Design the closure for a wiring box on the side of a woodworking machine. Datum: centre of the box on its mounting surface; x across, y forward, z up.

- Box: 100 wide (x), 240 long (y), 66 high. The top is open between two inward flanges, which stop at y = ±117; beyond them the walls are only 62 high, which leaves room for a bend.
- The front end, at y = 120, is open over its full height between the walls.
- M4 threads in the flanges at x = ±39, y = ±100.
- The mounting surface runs on to y = 125, but across only to x = 24; the box overhangs it there.
- Sockets stand out of the wall at x = 50, and a grommet out of the rear end up to z = 58. Leave both free.
- One technician opens it with a hex key, to see a circuit board inside.
- The spindle's 220 V wires end on a socket in the box too. The box is earthed, and a metal closure must be earthed with it.
- It must keep falling chips and dust off the wiring.
- 300 a year.

There are two openings, at the top and at the front, and one part should uncover both. An L of 2 mm DC01 with a single bend does it, laser cut and folded.

The top plate is 100 wide, flush with the walls, so the sockets stay free. It is 245 long and overhangs the box by 2.5 mm at each end. The front apron hangs down from it with 0.5 mm to the box, which leaves room for the coating, and ends 1 mm above the mounting surface so that it cannot hold the lid off its flanges. Its outer face lies at y = 122.5, 2.5 mm behind the front edge of the mounting surface.

Four 4.5 mm holes match the M4 threads. With the screws out, the lid lifts straight up and the board can be seen and reached from above and in front. The mains must be locked off first, and the inverter given its discharge time.

A lid coated all over would not be surely earthed: the coating would part it from the flanges and from the screw heads. So a ring 10 mm across is masked from the coating round the hole at x = 39, y = 100, on top, and an M4 serrated washer, 8 mm across, lies on it under that screw's head. The earth path runs on through the screw's thread, so the screw is zinc-plated and goes in without threadlocker. The box's designer is asked to keep that one M4 thread free of coating and in metal contact with its flange; if it is a pressed-in nut, it goes in before the box is coated.

An electric shock warning label, ISO 7010 W012 with 50 mm sides, is stuck to the middle of the top after coating, where it is seen before the screws come out.

The part in CadQuery (millimetres):

```python
"""Box lid."""

import cadquery as cq

CLEAR = {3: 3.4, 4: 4.5, 5: 5.5, 6: 6.6, 8: 9}
SHEET = 2
BOX = dict(width=100, length=240, height=66, lid_screws=(78, 200))

a, b, h = BOX["width"] / 2, BOX["length"] / 2 + SHEET + 0.5, BOX["height"] + SHEET
bend = 2 * SHEET  # outer radius

lid = (
    cq.Workplane("YZ")
    .moveTo(-b, h)
    .lineTo(b - bend, h)
    .tangentArcPoint((b, h - bend), relative=False)
    .lineTo(b, 1)
    .lineTo(b - SHEET, 1)
    .lineTo(b - SHEET, h - bend)
    .tangentArcPoint((b - bend, h - SHEET), relative=False)
    .lineTo(-b, h - SHEET)
    .close()
    .extrude(a, both=True)
)

# The hole at x = 39, y = 100 is the lid's earth point: a ring 10 across is masked from the coat round it, on top
lid = (
    lid.faces(">Z")
    .workplane(origin=(0, 0, h))
    .rarray(*BOX["lid_screws"], 2, 2)
    .hole(CLEAR[4], SHEET)
)

result = lid
```
